- Closes the servo well under a sailplane's right wing, flush with the skin; removable for service.
- Datum: servo shaft axis at the arm's mid-plane; x outboard, y forward, z up.
- Well: x −58.5 to 14.5, y −29 to 7.4, corners of 3 mm radius.
- Skin's outer face: z −9.2 at the front edge, −5.5 at the rear, smoothly curved between.
- Servo case: underside z −5, x −39.5 to −4, y −23.5 to 6.5.
- Frame above: underside z 0.8, M2 inserts 4 mm deep at (−54, −19) and (9.5, −1). Screws are M2 × 6 with 4 mm heads.
- The arm's eye, 13 mm below the shaft, swings 27° aft and 20° forward. A clevis 3.5 mm thick runs aft from it.
- Air load about 2 N; rain and grass.
- Five a year.

Little force acts here, but the outside must follow a curved skin and the inside must miss a servo. Powder-printed PA12 gives both in one piece without a tool, which suits five a year.

The wall is 0.8 mm. At the servo's rear lower edge that leaves about 0.3 mm, so a wall much over 1 mm would touch. The outline is 0.25 mm smaller than the well all round.

Two 6.6 mm posts rise to the frame and set the cover flush. Each is hollow: a 4.7 mm bore takes the screw head up inside, onto a 2 mm floor. The M2 × 6 screw then fills the 4 mm insert, and no screw head stands out into the airflow.

The arm, 2 mm thick, passes through a slot 7.2 mm wide, 2.6 mm clear on each side. It is open at the front edge and ends 13 mm behind the shaft. The clevis runs aft just below the skin, past the slot's end, so it is unhooked before the cover comes off.

The model, in FreeCAD:

```python
"""Right aileron cover, drawn in the wing panel's frame: the servo shaft's datum lies at (870, -102, 2.9), with the same axes."""

import math
import FreeCAD as App
import Part
from FreeCAD import Vector

PLANFORM = [  # x, leading edge, trailing edge
    (0, 0, -208), (330, -4, -203), (630, -9, -199), (930, -21, -193), (1130, -35, -187), (1330, -55, -179),
    (1450, -71, -173), (1530, -85, -168), (1605, -102, -162)]
PANEL = 1450  # the skins end here and the tip begins
SPAR_Y, CREST_UP, CREST_LOW, REAR_UP = (-66, -102), (18, 7.5), (10, 4), (11, 3.6)  # at the root and at the panel's end
REAR_LOW = 1.5
HINGE_Y, HINGE_GAP = -151, 0.4  # the gap on each side of the hinge line
CAP_WIDTH = 12
AILERON_LINK = 870
SERVO_LUG = 1.6
SERVO_Z = 2.9
COVER_T, COVER_X, COVER_BACK, COVER_SCREWS, COVER_FLOOR = 0.8, (-58.5, 14.5), -131, [(-54, -121), (9.5, -103)], 2
SKIN_REAR = HINGE_Y + HINGE_GAP
FRAME_Z = SERVO_Z + SERVO_LUG / 2


def smooth(rows, at):
    """The other columns of rows where the first is at, on curves that never overshoot."""
    k = min(max(sum(r[0] <= at for r in rows) - 1, 0), len(rows) - 2)
    rates = [[(v - u) / (b[0] - a[0]) for u, v in zip(a[1:], b[1:])] for a, b in zip(rows, rows[1:])]
    slopes = [rates[0], *([2 * p * q / (p + q) if p * q > 0 else 0 for p, q in zip(a, b)] for a, b in zip(rates, rates[1:])), rates[-1]]
    h = rows[k + 1][0] - rows[k][0]
    t = (at - rows[k][0]) / h
    return [(1 + 2 * t) * (1 - t) ** 2 * a + t * (1 - t) ** 2 * h * p + t * t * (3 - 2 * t) * b + t * t * (t - 1) * h * q
            for a, b, p, q in zip(rows[k][1:], rows[k + 1][1:], slopes[k], slopes[k + 1])]


def steps(a, b, count):
    return [a + (b - a) * k / count for k in range(count + 1)]


def curve(points):
    spline = Part.BSplineCurve()
    spline.interpolate(Points=[Vector(*p) for p in points], Parameters=[float(k) for k in range(len(points))])
    return spline.toShape()


def round_z(d, x, y, zs):
    """A round bar along z."""
    return Part.makeCylinder(d / 2, abs(zs[1] - zs[0]), Vector(x, y, min(zs)))


def flank(lead, crest, rear, height, rear_height, inset=0.0, cusp=False, floor=0.0):
    """(y, height) along one side of an aerofoil from its nose to rear, inset from the surface: an elliptic nose, then a convex or cusped run."""
    def point(t):
        if t <= 1:
            a = t * math.pi / 2
            y, h = crest + (lead - crest) * math.cos(a), height * math.sin(a)
            normal = (height * math.cos(a), (lead - crest) * math.sin(a))
        else:
            v, drop = t - 1, height - rear_height
            fall, rate = ((1 - math.cos(math.pi * v)) / 2, math.pi * math.sin(math.pi * v) / 2) if cusp else (v ** 1.8, 1.8 * v ** 0.8)
            return crest + (rear - crest) * v, height - drop * fall - inset * math.hypot(1, drop * rate / (crest - rear))
        return y - inset * normal[0] / math.hypot(*normal), h - inset * normal[1] / math.hypot(*normal)

    first = next(t for t in steps(0, 1, 400) if point(t + 1e-4)[1] > floor)
    points = [point(t) for t in steps(first, 1, 9) + steps(1, 2, 6)[1:]]
    return [(points[0][0], floor), *points[1:]]


def along_panel(pair, x):
    return pair[0] + (pair[1] - pair[0]) * x / PANEL


def wing_flank(x, way, inset=0.0, floor=0.0):
    """Points along the upper (way 1) or lower (-1) surface at x, from the leading edge to the hinge gap."""
    height, rear = (along_panel(CREST_UP, x), along_panel(REAR_UP, x)) if way > 0 else (along_panel(CREST_LOW, x), REAR_LOW)
    return [(x, y, way * h) for y, h in flank(smooth(PLANFORM, x)[0], along_panel(SPAR_Y, x), SKIN_REAR, height, rear, inset, way < 0, floor)]


def well(link):
    """x and y limits of the servo well at a link."""
    return [link + x for x in COVER_X], (COVER_BACK, along_panel(SPAR_Y, link) - CAP_WIDTH / 2 - 1)


def window(xs, ys, radius):
    """A block between two pairs of coordinates, with rounded upright edges, from z = -15 to 15."""
    block = Part.makeBox(abs(xs[1] - xs[0]), abs(ys[1] - ys[0]), 30, Vector(min(xs), min(ys), -15))
    upright = [e for e in block.Edges if abs(e.Vertexes[0].Z - e.Vertexes[-1].Z) > 1]
    return block.makeFillet(radius, upright)


def well_outline(link, margin=0.0):
    (x0, x1), (y0, y1) = well(link)
    return window((x0 + margin, x1 - margin), (y0 + margin, y1 - margin), 3)


def servo_cover(link, slot):
    """Flush with the lower skin; its two hollow posts stand on the servo frame."""
    def above_skin(inset, top):
        sections = []
        for x in well(link)[0]:
            run = wing_flank(x, -1, inset)
            sides = Part.makePolygon([Vector(*run[-1]), Vector(x, run[-1][1], top), Vector(x, run[0][1], top), Vector(*run[0])])
            sections.append(Part.Wire([curve(run)] + sides.Edges))
        return Part.makeLoft(sections, True, True)

    posts = [round_z(6.6, link + x, y, (-15, 15)) for x, y in COVER_SCREWS]
    cover = above_skin(0, FRAME_Z).common(well_outline(link, 0.25))
    cover = cover.cut(above_skin(COVER_T, 10).cut(posts))
    for x, y in COVER_SCREWS:
        cover = cover.cut(round_z(4.7, link + x, y, (-15, FRAME_Z - COVER_FLOOR)))
        cover = cover.cut(round_z(2.5, link + x, y, (0, 15)))
    return cover.cut(window((link - 3.6, link + 3.6), slot, 1.5))


def make_right_aileron_cover():
    return servo_cover(AILERON_LINK, (-88, -115))


result = make_right_aileron_cover()
Part.show(result)
```
